- Lines the hole in a turning, lifting plate and closes the gap round a fixed camera head in its middle, against fingers and litter.
- Datum: the plate's underside and the turning axis.
- Plate: 10 thick with a 2 mm mat on top; hole 236, chamfered 1.3 at the underside; four M4 threads on a circle of 250.
- Below the plate, a bearing leaves a bore of 270 down to 45, and the platform under it one of 250.
- Camera head: 150 across, doesn't turn. Its lower edge is 23 below the datum with the plate down and 83 below with it up, and 2 more at the upper stop; at the lower stop it is 21 below.
- It must never touch the head, nor the stand that lies on the mat.
- It carries no load. Indoors; 300 a year.

The gap has to stay closed while the plate rises 60 mm, so the ring is a stepped sleeve: a collar through the plate, a floor, and a long skirt round the camera head. The skirt ends 93 mm under the plate, still 8 mm below the head's edge at the upper stop. It starts with 4 mm of air round the head and has 2.7 mm left at its hem.

The floor's top lies only 16.5 mm under the plate, so that below its 4 mm rounding the skirt starts at 20.5 mm, above the head's edge even at the lower stop. A floor 30.5 mm under the plate would lie 7.5 mm below the head's edge with the plate down and leave about 10 mm open, where a fingertip or a screw could get in and be nipped as the plate rises.

Turning this from a block would throw most of the block away. As an ABS moulding with walls of 2.4 to 2.7 mm it opens straight up and down: every wall has at least 0.6° of draft, the outsides away from the flange, where the tool parts, and the insides upward, so no slides are needed and the tool stays affordable for 300 a year.

The flange, 262 mm across and 2.2 thick, is screwed under the plate with four M4 and fits inside the bearing. Radii of 1.3 mm strengthen its root. The collar stops 0.5 mm below the mat's top.

The part in CadQuery (millimetres):

```python
"""Opening ring."""

import math
import cadquery as cq

MOULD_DRAFT = math.tan(math.radians(0.6))  # least slope of the moulded walls
PLATE_T = 10
MAT_T = 2
OPENING, LINER_T, LINER_DEEP, LINER_PCD = 230, 3, 19, 250  # the floor is so high that the skirt starts above the camera head's edge even at the lower stop
LINER_HEM = 93  # from the plate's underside down to the skirt's end
LINER_FLOOR, LINER_GAP = 2.5, 4  # thickness of floor and skirt, and the air round the camera head at the skirt's top
LINER_FLANGE_T, LINER_ROOT = 2.2, 1.3  # the ring's flange, and the radius on both its sides, which a like chamfer in the plate clears
STROKE = 60
CLEAR = {3: 3.4, 4: 4.5, 5: 5.5, 6: 6.6, 8: 9, 10: 11, 12: 13.5, 16: 17.5}
CAMERA_PLATE_D = 150


def nearest(x, z):
    return cq.selectors.NearestToPointSelector((x, z, 0))


inner, outer, flange, top = OPENING / 2, OPENING / 2 + LINER_T - 0.3, LINER_PCD / 2 + 6, PLATE_T + MAT_T - 0.5
above, below = (top + LINER_T) * MOULD_DRAFT, LINER_DEEP * MOULD_DRAFT
eye, floor = CAMERA_PLATE_D / 2 + LINER_GAP, LINER_FLOOR - LINER_DEEP
hem, hem_z = eye - 2 * STROKE * MOULD_DRAFT, -LINER_HEM  # the skirt round the camera plate

points = [
    (inner - below, floor), (eye, floor), (hem, hem_z), (hem + LINER_FLOOR, hem_z),
    (eye + LINER_FLOOR, -LINER_DEEP), (outer - below, -LINER_DEEP),
    (outer, -LINER_FLANGE_T), (flange, -LINER_FLANGE_T), (flange, 0), (outer, 0),
    (outer - above, top), (inner + above, top),
]
section = (
    cq.Sketch()
    .polygon(points + points[:1])
    .vertices(">Y").fillet(0.8).reset()
    .vertices(nearest(inner, floor) + nearest(eye + LINER_FLOOR, -LINER_DEEP)).fillet(1.5).reset()
    .vertices(nearest(outer, -LINER_DEEP) + nearest(eye, floor)).fillet(1.5 + LINER_FLOOR).reset()
    .vertices(nearest(outer, 0) + nearest(outer, -LINER_FLANGE_T)).fillet(LINER_ROOT).reset()
)

ring = cq.Workplane("XZ").placeSketch(section).revolve(360, (0, 0, 0), (0, 1, 0))

# in the flange under the plate
holes = (
    cq.Workplane("XY")
    .polarArray(LINER_PCD / 2, 45, 360, 4)
    .circle(CLEAR[4] / 2)
    .extrude(-LINER_FLANGE_T)
)

result = ring.cut(holes)
```
